Two identical keys under the display of a hand-held instrument each work a small switch on the circuit board. Heights are from the top of the switch's button.
- Switch button: 2.2 mm across. It clicks at 2.6 N after 0.3 mm and returns the key by itself.
- Cover: an oval hole, 6 × 10.4 mm, centred over the switch. Its inner edge is 2.4 mm up, and the outer face slopes between about 5.7 and 7.1 mm up.
- The key is put in from inside, before the board. It must not fall out or rattle far, and must not sink more than 0.1 mm below any edge of the hole when pressed.
- Gloved thumbs press it all day with up to about 3 N. It is wiped with 70% ethanol.
- Each instrument has two, so 12,000 a year.

The switch already has its own return spring, so the key only has to pass the push on and stay in its hole. I mould it in polycarbonate, hollow, with 1.1 mm sides and a 1.5 mm top, so that no thick lump sinks the visible face, save at the post.

The outline is an oval of 5.6 × 10 mm, 0.2 mm clear of the hole all round. Its straight sides run about 4 mm deep in the cover. Pressed at one end, it still leans until the far tab meets the cover: (0.3 + 0.3) / 7 = 0.086, or about 5°. A post 1.8 mm across at its root reaches down from the top to the middle of the switch's button. Solid, it is thicker than 60% of the top, 0.9 mm, and can leave a sink in the visible face. Before the mould is made it must become a single flat rib, 0.8 mm thick and 1.8 mm wide at its root, with its width along the length of the key.

Two tabs, 2.5 mm wide, stick out 1.2 mm at the ends. They lie 0.3 mm under the cover, so the key can lift no further than that.

The top is 7.3 mm up. Pressed straight down by 0.3 mm it is at 7.0 mm, level with the hole's highest edge within 0.1 mm and above the rest. Pressed at the end away from the display, where the hole's edge is highest, it leans as well, and that end of the flat top drops a further 3.2 × 0.086 = 0.3 mm, to 6.7 mm. That is up to 0.4 mm below the edge, where 0.1 mm is allowed. Before the mould is made the top must be raised by 0.3 mm, to 7.6 mm, still 1.5 mm thick and with the post longer to suit. Its edge is rounded by 0.9 mm.

CAD program (build123d, mm):

```python
"""Softkey. Rests on its switch. Two tabs, 0.3 clear of the cover, keep it in.
z = 0 is 7 mm above the top of the switch's button, and +z points out of the cover."""

from build123d import *

DRAFT = 0.6
TRAY_W = -4.6
KEY_L = 10
KEY_B = 5.6
KEY_FOOT = TRAY_W - 1.3
BOARD_W = -9.5
SWITCH_H = 2.5
PIVOT_W = BOARD_W + SWITCH_H
CUT = Mode.SUBTRACT


def posts(places, d, start, end, mode=Mode.ADD, taper=DRAFT, plane=Plane.XY):
    """Round posts or holes, d across at start, that narrow toward end."""
    with BuildSketch(plane.offset(start)) as section:
        with Locations(*places):
            Circle(d / 2)
    extrude(section.sketch, end - start, taper=taper, mode=mode)


def blocks(places, size, start, end, mode=Mode.ADD, taper=DRAFT, plane=Plane.XY):
    """Rectangular ribs or pockets, of that size at start, that narrow toward end."""
    with BuildSketch(plane.offset(start)) as section:
        with Locations(*places):
            Rectangle(*size)
    extrude(section.sketch, end - start, taper=taper, mode=mode)


MIDDLE = [(0, 0)]


def ovals(places, grow, start, end, mode=Mode.ADD):
    """The softkey's outline, grown all round."""
    with BuildSketch(Plane.XY.offset(start)) as section:
        with Locations(*places):
            SlotOverall(KEY_L + 2 * grow, KEY_B + 2 * grow, rotation=90)
    extrude(section.sketch, end - start, taper=DRAFT, mode=mode)


with BuildPart() as key:
    ovals(MIDDLE, 0, KEY_FOOT, 0.3)
    fillet(key.faces().sort_by(Axis.Z)[-1].edges(), 0.9)
    blocks(MIDDLE, (2.5, KEY_L + 2.4), KEY_FOOT, KEY_FOOT + 1)
    ovals(MIDDLE, -1.1, KEY_FOOT, -1.2, CUT)
    posts(MIDDLE, 1.8, -1.2, PIVOT_W)

result = key.part
```
